- Steadies the free end of a ball screw inside the hollow rod that slides over it.
- Screw tip: 14.92 mm across. The part has 12.1 mm between the 25 mm screw's shoulder and a circlip.
- Rod: honed steel bore of 36 mm, closed at its far end.
- The screw turns at 500 rpm while the rod slides at 83 mm/s. No thrust, only small side forces.
- Air trapped in the rod has to get past, in both directions.
- Grease present, no service access. 400 a year.

Two motions meet here, turning and sliding, under almost no load. A plain acetal bush handles both, and cannot score the honed bore as metal might. It is turned from rod.

The bore is 15 mm, so it floats on the tip with 0.08 mm of play. At 35.6 mm outside it has 0.4 mm in the rod, enough for heat and swelling. It is 12 mm long, which leaves it free by 0.1 mm between shoulder and circlip. Chamfers of 1 mm outside keep its edges from digging in.

Once grease fills the gap round it, a bush without vents would work as a pump piston. The rod displaces 1,018 mm² x 83 mm/s, or 85 cm³ of air a second. Four 3 mm holes on a 29 mm circle pass that at about 3 m/s, with no pressure worth counting. A jig places them.

The model, in OpenSCAD:

```openscad
// Tip bush.

$fn = 96;

SMALL_EDGE = 0.3;
ROD_BORE = 36;
TIP_D = 15;
TIP_BUSH_D = ROD_BORE - 0.4;
TIP_BUSH_L = 12;
TIP_BUSH_EDGE = 1;
VENT_D = 3;
VENT_CIRCLE = 29;
VENTS = 4;

eps = 0.01;

// The section to revolve, between the outside and the bore.
module half_section() {
    outside = TIP_BUSH_D / 2;
    inside = TIP_D / 2;
    polygon([
        [outside - TIP_BUSH_EDGE, 0],
        [outside, TIP_BUSH_EDGE],
        [outside, TIP_BUSH_L - TIP_BUSH_EDGE],
        [outside - TIP_BUSH_EDGE, TIP_BUSH_L],
        [inside + SMALL_EDGE, TIP_BUSH_L],
        [inside, TIP_BUSH_L - SMALL_EDGE],
        [inside, SMALL_EDGE],
        [inside + SMALL_EDGE, 0]
    ]);
}

module vent_holes() {
    for (k = [0 : VENTS - 1])
        rotate([0, 0, 360 * k / VENTS])
            translate([VENT_CIRCLE / 2, 0, -eps])
                cylinder(d = VENT_D, h = TIP_BUSH_L + 2 * eps);
}

difference() {
    rotate_extrude() half_section();
    vent_holes();
}
```
